- Opens and shuts the flow of silicone or UV glue in an air-operated valve, thousands of times a day.
- Datum: joint between the valve's two bodies, z upwards.
- Seat: 90-degree cone in stainless steel, from 3.4 mm diameter at z = -16 to a 2 mm outlet at -16.7.
- Guide: brass bore 3.03 mm, z = -3 to 13, with an O-ring of 3 mm bore at each end.
- Piston: brass, bore 2.98 mm, z = 23 to 32 when shut; it drives the part.
- A stop pin at z = 32.5 ends the lift.
- Closing force: up to 90 N from air at 6 bar and a spring. Glue at 5 bar.
- 300 a year, plus spares.

Sealing and wear both come down to the point, so I want it hard and true to the shank. The steel is 420, which hardens and resists the glue. Shank and cone are ground after hardening in one clamping, so the cone runs true with the guide.

The shank is 3 mm over its whole length. That slides in the 3.03 mm bore, suits both O-rings, and presses into the piston with 0.02 mm of interference, so no step is needed.

The point has the seat's 90 degrees and touches from 2 to 3 mm diameter. Its projected area is 3.9 mm², so 90 N presses with 23 MPa, enough to close on thick glue without marking the seat. The tip ends in a 1 mm flat, as a sharp point would only chip.

The length of 49.2 mm brings the upper end flush with the piston's top, where it meets the stop pin. A 0.3 mm chamfer there leads it into the piston.

The part in build123d (millimetres):

```python
"""Needle."""

from build123d import *

PISTON_Z = 23
PISTON_H = 6
PISTON_BOSS = (6, 3)
NEEDLE_D = 3
SEAT_Z = -16
SEAT_D = 3.4
PISTON_TOP = PISTON_H + PISTON_BOSS[1]
NEEDLE_Z = (SEAT_Z - SEAT_D / 2 + 0.5, PISTON_Z + PISTON_TOP)
NEEDLE_OUTSIDE = [(0.5, NEEDLE_Z[0]), (NEEDLE_D / 2, NEEDLE_Z[0] + NEEDLE_D / 2 - 0.5), (NEEDLE_D / 2, NEEDLE_Z[1] - 0.3), (NEEDLE_D / 2 - 0.3, NEEDLE_Z[1])]

with BuildPart() as needle:
    with BuildSketch(Plane.XZ):
        Polygon((0, NEEDLE_Z[0]), *NEEDLE_OUTSIDE, (0, NEEDLE_Z[1]), align=None)
    revolve()

result = needle.part
```
